- Removable lid over the electronics in the nose of a machinery skate. The operator may lay the remote control on it.
- Datum: the centre line and the front face of the chassis wall.
- It rests on a 6 mm thick skirt. Its outer face is 292 mm wide at 148 mm ahead of the wall and widens to 542 mm at the wall; the front corners have a 14 mm radius.
- M4 threads in the middle of the skirt's edge: at 0 and ±133 mm, 145 mm ahead of the wall, and at ±260.5 mm, 7.8 mm ahead.
- Two more M4 threads in lugs at ±107 mm, 8 mm ahead.
- The wall's top is level with the skirt's. The load plate, 14 mm thick, and the side covers lie on it and end flush with its front face.
- Hands, scratches, damp air.
- 300 pieces per year.

Scratches and damp would soon show on painted sheet, so the lid is 304 stainless, 1.5 mm thick, brushed and blackened. It is flat, and one laser cut makes it.

The outline follows the skirt's outer face and stops 0.5 mm short of the chassis wall's front face, so it clears the load plate and the side covers.

The skirt's threads lie only 3 mm from that outline. A round 4.5 mm hole would leave a web of 3 − 2.25 = 0.75 mm, which would burn or tear. The five places are therefore slots, open to the edge; the screw heads still clamp the sheet on the inner side. The two lug screws are far enough in for plain 4.5 mm holes.

The edges are broken by 0.2 mm on both faces, since the lid is lifted off by hand.

CAD program (build123d, mm):

```python
"""Nose cover. The origin lies on the centre line, 188 mm behind the front face of the chassis wall, at the height of the cover's underside; -y points ahead."""

import math
from build123d import *

SIDES = (1, -1)
M4_CLEAR = 4.5
BRUSH_BREAK = 0.2  # edges broken by brushing, on both faces
HALF_L = 188
NOSE_Y = -336
NOSE_HALF = 146
SHOULDER_X = 271
SKIRT_T = 6
SKIRT_R = 8
NOSE_ANGLE = math.degrees(math.atan2(-HALF_L - NOSE_Y, SHOULDER_X - NOSE_HALF))
LUG_L = 16
COVER_T = 1.5
COVER_GAP = 0.5
FRONT_SCREW_X = 133
LUG_SCREWS = [(s * 107, -HALF_L - LUG_L / 2) for s in SIDES]
SHOULDER_SCREW_AT = 181  # from the front corner along the cheek


def polar(radius, angle):
    return radius * math.cos(math.radians(angle)), radius * math.sin(math.radians(angle))


def on_cheek(side, along, inward=0):
    """A point in plan on a slanted face of the nose."""
    (ax, ay), (ix, iy) = polar(along, NOSE_ANGLE), polar(inward, NOSE_ANGLE + 90)
    return side * (NOSE_HALF + ax + ix), NOSE_Y + ay + iy


SKIRT_SCREWS = [(x, NOSE_Y + SKIRT_T / 2) for x in (-FRONT_SCREW_X, 0, FRONT_SCREW_X)] + [on_cheek(s, SHOULDER_SCREW_AT, SKIRT_T / 2) for s in SIDES]


def cut_edges(part, t):
    """The square edges on both faces of a blank of thickness t, along its outline and cut-outs; round holes are left out."""
    beside = {}
    for face in part.faces():
        for edge in face.edges().filter_by(lambda e: abs(e.length - t) > 0.01 and not e.is_closed):
            beside.setdefault(edge, []).append(face.normal_at(edge @ 0.5))
    return ShapeList(edge for edge, normals in beside.items() if normals[0].get_angle(normals[-1]) > 60)


brushed = True

rear = -HALF_L - COVER_GAP
shoulder = SHOULDER_X - COVER_GAP / math.tan(math.radians(NOSE_ANGLE))
with BuildPart() as cover:
    with BuildSketch() as outline:
        Polygon((-shoulder, rear), (-NOSE_HALF, NOSE_Y), (NOSE_HALF, NOSE_Y), (shoulder, rear), align=None)
        fillet(outline.vertices().group_by(Axis.Y)[0], SKIRT_R + SKIRT_T)
        fillet(outline.vertices().group_by(Axis.Y)[-1], 1)
        with Locations(*SKIRT_SCREWS):  # slots, open to the edge: a hole would leave a web of only 0.75
            Circle(M4_CLEAR / 2, mode=Mode.SUBTRACT)
        with Locations(*[Location(p, turn) for p, turn in zip(SKIRT_SCREWS, (0, 0, 0, NOSE_ANGLE, -NOSE_ANGLE))]):
            Rectangle(M4_CLEAR, SKIRT_T, align=(Align.CENTER, Align.MAX), mode=Mode.SUBTRACT)
        with Locations(*LUG_SCREWS):
            Circle(M4_CLEAR / 2, mode=Mode.SUBTRACT)
    extrude(amount=COVER_T)
    if brushed:
        chamfer(cut_edges(cover.part, COVER_T), BRUSH_BREAK)

result = cover.part
```
